Join an aluminium piston to a steel rod in a gripper's air cylinder. Heights are from the cylinder's end cover, with the piston down; you have 0 to 19 mm.

The rod's shoulder, 42.9 mm across, sits at 19. From it a pilot of 21.95 mm reaches 4 mm down, with an M16 thread inside. A low-head M16 screw, class 10.9, comes from below; its head is 24 mm across and 9 high. At 180 Nm it pulls with 54 to 82 kN. The piston has an M90 × 1.5 thread above height 9, a plain bore of 90.2 mm from 9 down to 5.5, and below that a recess 110.4 mm across.

Air pulls the joint with up to 20.3 kN and must not leak past rod or piston; O-rings of 22 × 2 and 87 × 2 are in stock. The rod must not turn against this part: it has a 4.5 mm hole, 17 mm off centre, for a 4 mm pin. 200 a year.

The screw head needs 10 mm with its clearance and the pilot 4.5, so only 4.5 mm of web is left between them. Preload shears it at up to 82,000 / (π × 22 × 4.5) = 264 MPa, with bending on top. I therefore take 42CrMo4 bar sold quenched and tempered, which needs no heat treatment after turning, and zinc-plate it.

The head seats at height 10 in a 25.5 mm counterbore and stays clear of the cover. A flange 110 mm across and 5 thick gives the piston a face to be screwed down on. The thread's relief above it, 87 mm across and 3 wide, also holds the piston's O-ring. Round the pilot bore, a seat 27.2 mm across and 1.6 deep squeezes the rod's ring by 0.4.

The pin hole is reamed to 3.98 mm for a press fit. Two 6 mm holes underneath, 60 mm apart, take a spanner while the screw is tightened.

The part in OpenSCAD (millimetres):

```openscad
// Piston hub. Heights are from the end cover, with the piston down. The thread's relief holds an O-ring.

$fn = 192;
eps = 0.01;

JAW_ANGLES = [90, 210, 330];
EDGE = 0.5;  // chamfers on edges and lead-ins
FINE_EDGE = 0.3;
M90_FINE = [90, 1.5, 88.5];
JIG_POINT = 118;  // HSS drills in a jig
PISTON_H = 19;
STOP_RISE = 0.5;
HUB_THREAD = M90_FINE;
HUB_FLANGE_D = 110;
HUB_FLANGE_TOP = 5.5;
HUB_LEAD = 1;
HUB_RING = [87, 2];
HUB_GROOVE_W = 3;
HUB_HOLE = 17;
HUB_CBORE = 25.5;
HUB_SEAT = 10;
SPANNER_HOLE = 6;
SPANNER_DEPTH = 6;
SPANNER_AT = 30;
PILOT_BORE = 22;
PILOT_DEPTH = 4.5;
END_SEAT_D = 27.2;
END_SEAT_DEPTH = 1.6;
PIN_AT = 17;
PIN_TIGHT = 3.98;  // reamed, in the hub
PIN_TIGHT_DEPTH = 7;

function point_length(d, point) = d / 2 / tan(point / 2);

// A blind hole down from z = 0 with the drill's point and a lead-in.
module drilled(d, depth, lead, point) {
    rotate_extrude()
        polygon([
            [0, eps], [d / 2 + lead, eps], [d / 2 + lead, 0], [d / 2, -lead],
            [d / 2, -depth], [0, -depth - point_length(d, point)]
        ]);
}

flange = HUB_FLANGE_D / 2;
thread = HUB_THREAD[0] / 2;
relief = HUB_RING[0] / 2;
pilot = PILOT_BORE / 2;
seat = PISTON_H - END_SEAT_DEPTH;
web = PISTON_H - PILOT_DEPTH;
start = HUB_FLANGE_TOP + HUB_GROOVE_W;

module hub() {
    difference() {
        rotate_extrude()
            polygon([
                [HUB_CBORE / 2, STOP_RISE],
                [flange, STOP_RISE],
                [flange, HUB_FLANGE_TOP - EDGE],
                [flange - EDGE, HUB_FLANGE_TOP],
                [relief, HUB_FLANGE_TOP],
                [relief, start],
                [thread, start],
                [thread, PISTON_H - HUB_LEAD],
                [thread - HUB_LEAD, PISTON_H],
                [END_SEAT_D / 2, PISTON_H],
                [END_SEAT_D / 2, seat],
                [pilot + FINE_EDGE, seat],
                [pilot, seat - FINE_EDGE],
                [pilot, web],
                [HUB_HOLE / 2, web],
                [HUB_HOLE / 2, HUB_SEAT + EDGE],
                [HUB_HOLE / 2 + EDGE, HUB_SEAT],
                [HUB_CBORE / 2, HUB_SEAT]
            ]);

        // pin hole
        rotate([0, 0, JAW_ANGLES[0]])
            translate([PIN_AT, 0, PISTON_H])
                drilled(PIN_TIGHT, PIN_TIGHT_DEPTH, FINE_EDGE, JIG_POINT);

        // spanner holes, from below
        for (angle = [0, 180])
            rotate([0, 0, angle])
                translate([SPANNER_AT, 0, STOP_RISE])
                    rotate([180, 0, 0])
                        drilled(SPANNER_HOLE, SPANNER_DEPTH, FINE_EDGE, JIG_POINT);
    }
}

hub();
```
